The overview camera of an outdoor robot looks out through this front plate, which closes its housing and carries its window. The housing's rim is 140 × 74 mm with 5 mm corners and 8 mm walls, and has M4 threads at 64 and 31 mm either side of its centre; a foam gasket lies between. On the long centre line, 25 mm off the middle, sits a lens 28 mm in diameter whose front is 5.3 mm behind the plate's inner face, and the clear window is a disc of 36 mm, 2 mm thick. Rain and knocks are the only loads, with a yearly need of 30.

A flat plate does all of this, so it is laser cut from 5052-H32 sheet, and the screw holes are drilled. It is 140 × 74 mm with 5 mm corners, to finish flush with the housing.

The window is glued to the inside, where the plate shields its edge and 3.3 mm still remains to the lens. A knock through the opening pushes it away from the plate, though, and only the glue holds it there; a knock test has to show that it does. The opening is 30 mm: just wider than the 28 mm lens, and small enough to leave a 3 mm ring for adhesive round the 36 mm disc.

Four 4.5 mm holes suit the M4 threads. The sheet is 3 mm thick. The long sides span 128 mm between screws, and a water test has to show that the foam stays squeezed in the middle; a further pair of screws there would be the remedy. Black anodising keeps stray light out of the picture.

The part in FreeCAD (millimetres):

```python
"""Mast bezel."""

import FreeCAD as App
import Part
from FreeCAD import Vector

CLEARANCE = {3: 3.4, 4: 4.5, 5: 5.5, 6: 6.6, 8: 9, 10: 11, 12: 13, 16: 16.5}  # ISO 273
LID_T = 3
MAST_CAMERA = (140, 74, 62)
WINDOW_D = 36


def discs(points, d, depth):
    return [Part.makeCylinder(d / 2, depth, Vector(x, y, 0)) for x, y in points]


def passages(points, size, depth):
    return discs(points, CLEARANCE[size], depth)


def bezel_screws(size):
    return [(u * (size[0] / 2 - 6), v * (size[1] / 2 - 6)) for u in (-1, 1) for v in (-1, 1)]


MAST_LENS = (25, 0)
size = MAST_CAMERA
lens = MAST_LENS

plate = Part.makeBox(size[0], size[1], LID_T, Vector(-size[0] / 2, -size[1] / 2, 0))
corners = [
    e
    for e in plate.Edges
    if abs(e.Vertexes[0].X - e.Vertexes[1].X) < 1e-6 and abs(e.Vertexes[0].Y - e.Vertexes[1].Y) < 1e-6
]
plate = plate.makeFillet(5, corners)
plate = plate.cut(discs([lens], WINDOW_D - 6, LID_T) + passages(bezel_screws(size), 4, LID_T))

result = plate
Part.show(result)
```
